- Holds a small circuit board behind the push button on a toy's chest, and stops the button before it crushes the switch.
- Datum: the board's back face and centre, distances toward the button.
- Board: 41 × 8 × 1.6 mm with holes at 17.4 mm either side. A lead is soldered 11.5 mm to one side and leaves backward.
- Button: oval skirt, 24.3 mm along the board and 19 mm across, wall 1.4 mm. Its end rests at 5.2 mm. The switch closes after 1.3 mm of travel; the button must stop at 1.6 mm.
- Two bosses in the shirt meet the board's front at its holes, for 2.2 mm screws from behind.
- Load: 110 N on the button.
- 60,000 a year.

The button must stop with its skirt at 5.2 - 1.6 = 3.6 mm, so the holder has two walls alongside the board that end at that height. The skirt crosses them at four places and never reaches the board.

The push then bends the holder between its screws. Each screw takes 55 N, and the skirt lands about 9.5 mm from the middle, so the moment is 55 × 7.9 = 434 N mm. The walls continue 5.6 mm behind the board and make an H section. Two walls 1.3 × 9.2 mm have a modulus of 37 mm³, which gives 12 MPa, well within ABS.

The web between them is 1.6 mm thick and backs the board. The same two screws clamp holder and board together. A 3.4 × 5.4 mm window lets the lead out behind its pads. The H shape draws straight from a two-part mould parted at the board's face.

CAD program (CadQuery, mm):

```python
"""Talk holder. An H section behind the talk board. The badge's skirt lands on its walls, which carry the push to the screws."""

import math
import cadquery as cq

DRAFT = 1.0  # bosses, ribs and deep pockets
WELL_FLOOR = 1.6
BUTTON_OVER = 0.3
BADGE_SKIRT = 16.4
BADGE_SWITCH = 15
TACT_H = 5
TACT_TRAVEL = 1.3
BUTTON_STROKE = TACT_TRAVEL + BUTTON_OVER
PCB_T, BOARD_HOLE = 1.6, 2.4
TALK_BOARD = (41, 8)
TALK_HOLES = [(-17.4, 0), (17.4, 0)]
TALK_PADS = [(-11.5, -1.3), (-11.5, 1.3)]
TALK_WALL, TALK_WALL_L, TALK_WALL_BACK = 1.3, 36, 5.6  # the holder's side walls
LOOSE = 0.2


def bar(w, h, z0, z1, draft=DRAFT):
    """A rib along z that is w x h at z0 and widens by draft toward z1."""
    more = 2 * abs(z1 - z0) * math.tan(math.radians(draft))
    return (
        cq.Workplane("XY", origin=(0, 0, z0))
        .rect(w, h)
        .workplane(offset=z1 - z0)
        .rect(w + more, h + more)
        .loft(ruled=True)
    )


stop, half = PCB_T + TACT_H + BADGE_SWITCH - BADGE_SKIRT - BUTTON_STROKE, TALK_BOARD[1] / 2 + LOOSE

# the lead leaves through this window
window = (
    cq.Workplane("XY")
    .center(TALK_PADS[0][0], 0)
    .rect(3.4, 5.4)
    .extrude(-WELL_FLOOR)
    .edges("|Z")
    .fillet(1)
)

holder = (
    cq.Workplane("XY")
    .rect(TALK_WALL_L + 0.4, 2 * (half + TALK_WALL) + 0.4)
    .extrude(-WELL_FLOOR)
    .edges("|Z")
    .fillet(0.2)
    .union(cq.Workplane("XY").slot2D(*TALK_BOARD).extrude(-WELL_FLOOR))
    .cut(cq.Workplane("XY").pushPoints(TALK_HOLES).circle(BOARD_HOLE / 2).extrude(-WELL_FLOOR))
    .cut(window)
)
for s in (1, -1):
    for tip in (stop, -TALK_WALL_BACK):
        wall = bar(TALK_WALL_L, TALK_WALL, tip, -WELL_FLOOR / 2)
        holder = holder.union(wall.translate((0, s * (half + TALK_WALL / 2), 0)))

result = holder
```
